A motor's front bearing sits in an aluminium hub and must not move when the shaft is pushed inwards with 68 N; this part holds it there, 50,000 times a year. Measured from the bearing's rear face, the hub's face lies 0.1 to 0.25 mm lower and has four M2.5 threads on a 39.5 mm circle, 90° apart. The bearing's outer ring is 32 mm outside and 27 mm inside, its seal and its 20.4 mm inner ring must stay untouched, an 18 mm shaft collar turns in the middle, the surrounding bore is 56 mm, and the winding begins 14 mm behind. The shaft already carries its magnetised rotor, 29.3 mm across, when this part goes on from behind, so it must pass over that.

The job is to press on a ring from four screws, which a flat plate does. I stamp it from 1.2 mm DC01 and zinc plate it: the screw holes first, then bore and rim in one stroke, which keeps those two true to each other.

The bore is 29.8 mm. The rotor sets its least size: the plate slides over those 29.3 mm with 0.25 mm to spare on each side, so the bore must not be made smaller for more lap. The magnets would pull the steel plate to one side and its edge would scrape their wrap, so it goes on over a brass sleeve of 0.1 mm wall, which leaves 0.15 mm on each side and is then drawn off to the rear. The plate laps the outer ring by 1.1 mm all round and stays about 1.4 mm outside the seal, so nothing that turns can rub.

The rim is a 36 mm square with R4 corners. The corners hold the screws, and the sides end 2 mm outside the bearing. Because the bearing stands proud of the hub, the plate meets the ring first, and the screws' pull goes into the bearing across a lever of 3.75 mm.

The model, in CadQuery:

```python
"""Bearing keeper."""

import cadquery as cq

KEEPER_W = 36
KEEPER_CORNER_R = 4
KEEPER_BORE = 29.8
KEEPER_T = 1.2
KEEPER_CIRCLE = 39.5
CLEARANCE = {2: 2.4, 2.5: 2.9, 3: 3.4}


def make_bearing_keeper():
    return (
        cq.Workplane("XY")
        .rect(KEEPER_W, KEEPER_W)
        .extrude(KEEPER_T)
        .edges("|Z")
        .fillet(KEEPER_CORNER_R)
        .cut(cq.Workplane("XY").circle(KEEPER_BORE / 2).extrude(KEEPER_T))
        .cut(
            cq.Workplane("XY")
            .polarArray(KEEPER_CIRCLE / 2, 45, 360, 4)
            .circle(CLEARANCE[2.5] / 2)
            .extrude(KEEPER_T)
        )
    )


result = make_bearing_keeper()
```
